- The soft surface that the hand holds on a wrench handle.
- Datum: distance down the handle's centre line from the jaw rails.
- It lies on a hard polypropylene sleeve, 26.2 mm wide and 11.4 thick at 82 mm, 32.1 wide and 10.6 thick at 184 mm.
- Hard collars, 15 mm thick, bound it at 85 and 181 mm; these ends slant 18° across the handle.
- On each face a hard, round-ended island passes through it from 105 to 163 mm, 11.4 mm wide at the front end and 17.6 at the rear.
- A bare or gloved hand pulls with 400 N, four fingers on one edge.
- The hand may be oily; storage is damp.
- Quantity: 200,000 a year.

An oily hand needs a surface that gives, so the skin is TPE, moulded straight over the polypropylene sleeve. It ends at the steps of collars and islands, where the mould can seal and no thin edge is left to peel.

It is 14.6 mm thick over both faces, just below the collars. That leaves 1.6 to 2 mm of TPE on each face: enough to feel soft, too little to squirm under 400 N. The handle widens toward the tail, so a hand that slips back meets a fuller grip.

One edge has four finger grooves, 27 mm apart and 2.2 mm deep; the other is straight. Faces are slightly crowned and the corners full, so that no edge presses into the palm.

The model, in CadQuery:

```python
"""Grip skin."""

from math import cos, radians, sin, tan, tau
import cadquery as cq

GRIP_SLANT = 18
GRIP_FULLNESS = 4
GRIP_DRAFT = 2
SLEEVE = [(82, 12.6, 13.6, 5.7), (184, 15.9, 16.2, 5.3)]  # the core under the skin
SKIN_X0, SKIN_X1, SKIN_H = 85, 181, 7.3
FINGER_SIDE, STRAIGHT_SIDE = (15.2, 19), (16.2, 18.2)  # at the skin's two ends
FINGER_X, FINGER_PITCH, FINGER_DEPTH = 107.5, 27, 2.2  # from the first crest between the finger grooves
ISLAND_ENDS = [(110.5, 5.7), (154, 8.8)]  # x, radius


def slanted(x, y):
    """The grip's ends and sections slant as the head does."""
    return x - y * tan(radians(GRIP_SLANT)), y


def grip_section(x, finger, straight, h):
    """A rectangle with crowned faces and full corners."""
    points = []
    for angle in map(radians, range(30, 390, 15)):
        r = (cos(angle) ** GRIP_FULLNESS + sin(angle) ** GRIP_FULLNESS) ** (-1 / GRIP_FULLNESS)
        y = (straight - finger) / 2 + (straight + finger) / 2 * r * cos(angle)
        points.append(cq.Vector(*slanted(x, y), h * r * sin(angle)))
    edge = cq.Edge.makeSpline(points, periodic=True, parameters=list(range(len(points) + 1)))
    return cq.Wire.assembleEdges([edge])


def across_grip(x0, x1, taper):
    """All between two slanted ends."""
    return (
        cq.Workplane("XY")
        .polyline([slanted(x0, -30), slanted(x1, -30), slanted(x1, 30), slanted(x0, 30)])
        .close()
        .extrude(12, taper=taper)
        .mirror("XY", union=True)
    )


def skin_row(x):
    share = (x - SKIN_X0) / (SKIN_X1 - SKIN_X0)
    finger, straight = (a + (b - a) * share for a, b in (FINGER_SIDE, STRAIGHT_SIDE))
    turn = tau * max((x - FINGER_X) / FINGER_PITCH, -0.5)
    return x, finger + FINGER_DEPTH / 2 * (cos(turn) + cos(2 * turn) / 6), straight, SKIN_H


def skin_body():
    """The outside of the grip between its collars."""
    sections = [grip_section(*skin_row(x)) for x in range(SKIN_X0 - 3, SKIN_X1 + 4, 3)]
    body = cq.Workplane(obj=cq.Solid.makeLoft(sections))
    return body.intersect(across_grip(SKIN_X0, SKIN_X1, -GRIP_DRAFT))


def islands():
    (x0, r0), (x1, r1) = ISLAND_ENDS
    lean = cq.Vector(r0 - r1, ((x1 - x0) ** 2 - (r1 - r0) ** 2) ** 0.5).normalized()
    a, b = cq.Vector(x0, 0) + lean * r0, cq.Vector(x1, 0) + lean * r1
    return (
        cq.Workplane("XY", origin=(0, 0, 4))
        .moveTo(a.x, a.y)
        .threePointArc((x0 - r0, 0), (a.x, -a.y))
        .lineTo(b.x, -b.y)
        .threePointArc((x1 + r1, 0), (b.x, b.y))
        .close()
        .extrude(5, taper=GRIP_DRAFT)
        .mirror("XY", union=True)
    )


sleeve = cq.Workplane(obj=cq.Solid.makeLoft([grip_section(*row) for row in SLEEVE]))

result = skin_body().cut(islands()).cut(sleeve)
```
